A sliding rod has to be clamped from a distance. The rod is stainless, 8 mm in diameter, and lies in a V in a stainless block. Measured from the rod's axis, the block has an M6 thread from 4.6 to 16 mm, square to the rod, and its top is at 16 mm.

Design the screw that presses the rod into the V. It is turned by a 5 mm flexible steel shaft, which has to be joined to it for good and leaves straight along its axis. The clamp force is up to 2,400 N. Half a turn back must free the rod, and it must then slide without score marks. The lock is used many times a day by hand, without grease. We make 40 machines a year, with one screw each.

Brass is the main choice. It runs dry in a stainless thread without seizing, and its tip is softer than the rod, so the screw wears and not the rod. At 2,400 N an M6 thread sees 2,400/20.1 = 119 MPa, which half-hard C360 takes.

The thread is 18 mm long. With the tip on the rod, 4 mm from its axis, the head's underside stands at 22 mm, so 6 mm are left over the block for wear at the tip.

The head is 12 mm in diameter and 16 mm long, with a 5 mm hole 11 mm deep. The flexible shaft goes in there and is crimped; the 3.5 mm wall has enough metal to be squeezed onto it, but C360 forms poorly when cold, so the crimp has to be tested for cracks. Screw and head are turned from one bar, and the head is drilled in soft jaws.

The part in CadQuery (millimetres):

```python
"""Lock screw. Its tip lies on z = 0, which is 4 mm from the rod's axis when it clamps; the head points to +z."""

import cadquery as cq

Y_LOCK_SCREW = (6, 18, 5)


def make_lock_screw(d, length, shaft, lead=0.5):  # the flexible shaft is crimped into its head
    head, top = shaft / 2 + 3.5, length + 2 * shaft + 6
    screw = cq.Workplane("XY").circle(d / 2).extrude(length).faces("<Z").edges().chamfer(0.1 * d)
    grip = (
        cq.Workplane("XY", origin=(0, 0, length))
        .circle(head)
        .extrude(top - length)
        .edges("%CIRCLE")
        .chamfer(lead)
        .faces(">Z")
        .workplane()
        .hole(shaft, top - length - 5)
    )
    return screw.union(grip)


result = make_lock_screw(*Y_LOCK_SCREW)
```
